- Stiffens the joint between a robot pedestal's round column and the plate on top of it, which carries the robot.
- Datum: column axis and underside of the plate.
- Column: 219 mm outside, 8 mm wall, mild steel. A weld bead runs all round it under the plate.
- Plate: 366 x 340 mm, 22 mm thick, mild steel, centred on the column. It overhangs by 73.5 mm at front and rear and 60.5 mm at the sides.
- One piece stands at each of these four places, on the column's centre lines; all four should be alike.
- The column is free for 238 mm below the plate.
- Load: the robot tips the plate with up to 2 kN m, in any direction.
- Coolant mist; the pedestal is painted as a whole.
- 1600 a year.

A flat plate on edge is enough, laser-cut from 10 mm S235, which welds to column and plate without special care. It is tumbled, so that paint holds on its edges.

The narrower overhang, 60.5 mm, sets the width for all four: 50 mm. The height of 135 mm spreads the load well down the column and stays inside the free 238 mm.

The inner corner is cut off by 12 mm, so that the gusset passes over the column's weld bead. That leaves 38 mm bearing on the plate. If one opposite pair takes the whole 2 kN m, their contacts are 281 mm apart and each carries 7.1 kN. Over 38 x 10 mm that is 19 MPa.

Both tips are blunt, 12 mm high at the plate's edge and 10 mm wide on the column, so that the weld can run round them without burning them away. The weld also needs plate to lie on: at the two sides, a width of 58 mm would leave only 2.5 mm beyond the tip, and a 5 mm fillet has no room to run round it there. The width of 50 mm leaves 10.5 mm.

The part in CadQuery (millimetres):

```python
"""Upper gusset, drawn upside down: x = 0 is the column's outside, y = 0 the underside of the plate, and y runs down the column."""

import cadquery as cq

GUSSET_T = 10
HIGH_GUSSET = (50, 135)


def gusset(width, height):
    """The inner corner is cut away for the column's weld."""
    return (
        cq.Workplane("XY")
        .polyline([(12, 0), (width, 0), (width, 12), (10, height), (0, height), (0, 12)])
        .close()
        .extrude(GUSSET_T)
    )


result = gusset(*HIGH_GUSSET)
```
